The main switch of a children's robot must stay on the chassis when the body is lifted off, and face rearward through the costume. This part carries it from the castor's mounting. Datum: the centre of the castor plate's top face.

- Castor plate: 38 mm across the robot, 32 mm along it, with four M3 screws on 30 × 24 mm. They run up into 10 mm spacers, 5.5 mm across flats, under the deck.
- Deck: its tail ends 20 mm behind the datum.
- Switch: its rim seats on a face 23.5 mm behind the datum, centred 35.8 mm up. Cut-out 13 mm wide and 19.2 mm high; the snaps take panels of 0.8 to 2.5 mm.
- Costume: fabric from 26.6 mm behind the datum, where its hem turns in.
- Load: a child's push of 20 N on the switch.
- Edges must be safe to touch; 10 a year.

The snaps decide the sheet: it must lie between 0.8 and 2.5 mm. I use 1.52 mm aluminium 5052-H32, laser-cut, bent once and tumbled to take the edges off.

The foot copies the castor plate, 38 × 32 mm, so all four screws clamp it between plate and spacers and it needs no fixings of its own. Behind it a strip 26 mm wide turns up with a 2 mm inner radius. Its inner face passes the deck's tail with 2 mm to spare.

A 20 N push at the switch's upper end, about 44 mm up, bends the strip by 880 N mm. Its section modulus is 26 × 1.52² / 6 = 10 mm³, so the stress is 88 MPa, against a yield of about 190. The cut-out is 13 × 19.4 mm and leaves 6.5 mm of metal on each side. The leg ends 5.3 mm above it, with 4 mm corners.

The model, in CadQuery:

```python
"""Switch bracket. Its foot lies between the castor's plate and the standoffs; its leg rises behind the deck's tail."""

import cadquery as cq

TYRE_D = 65
AXLE_Z = TYRE_D / 2
GEAR_W = 22.5
DECK_Z = AXLE_Z + GEAR_W / 2
M3_CLEAR = 3.4
CUT_PLAY = 0.4
CASTOR_Y = 140
CASTOR_PLATE = (38, 32)
CASTOR_HOLES = (30, 24)
CASTOR_SPACER = 10
BRACKET_T, BRACKET_W, BRACKET_BEND_R, BRACKET_R, BRACKET_TOP = 1.52, 26, 2, 4, 83  # the switch's bracket lies on the castor's plate
CASTOR_H = DECK_Z - CASTOR_SPACER - BRACKET_T
SWITCH_Y = 163.5
SWITCH_Z = 68
SWITCH_CUT_L = 19.2
SWITCH_CUT_W = 13
SWITCH_OPENING = (SWITCH_CUT_W, SWITCH_CUT_L + CUT_PLAY / 2)

reach = SWITCH_Y - CASTOR_Y
top = BRACKET_TOP - CASTOR_H
bend = BRACKET_BEND_R + BRACKET_T

leg = (
    cq.Workplane("YZ")
    .moveTo(0, 0)
    .lineTo(reach - bend, 0)
    .tangentArcPoint((reach, bend), relative=False)
    .lineTo(reach, top)
    .lineTo(reach - BRACKET_T, top)
    .lineTo(reach - BRACKET_T, bend)
    .tangentArcPoint((reach - bend, BRACKET_T), relative=False)
    .lineTo(0, BRACKET_T)
    .close()
    .extrude(BRACKET_W / 2, both=True)
    .faces(">Z")
    .edges("|Y")
    .fillet(BRACKET_R)
)

foot = (
    cq.Workplane("XY")
    .box(*CASTOR_PLATE, BRACKET_T, centered=(True, True, False))
    .edges("|Z")
    .fillet(BRACKET_R)
    .faces(">Z")
    .workplane(origin=(0, 0, 0))
    .rarray(*CASTOR_HOLES, 2, 2)
    .hole(M3_CLEAR)
)

opening = (
    cq.Workplane("XY")
    .box(SWITCH_OPENING[0], 4 * BRACKET_T, SWITCH_OPENING[1])
    .translate((0, reach, SWITCH_Z - CASTOR_H))
)

result = leg.union(foot).cut(opening)
```
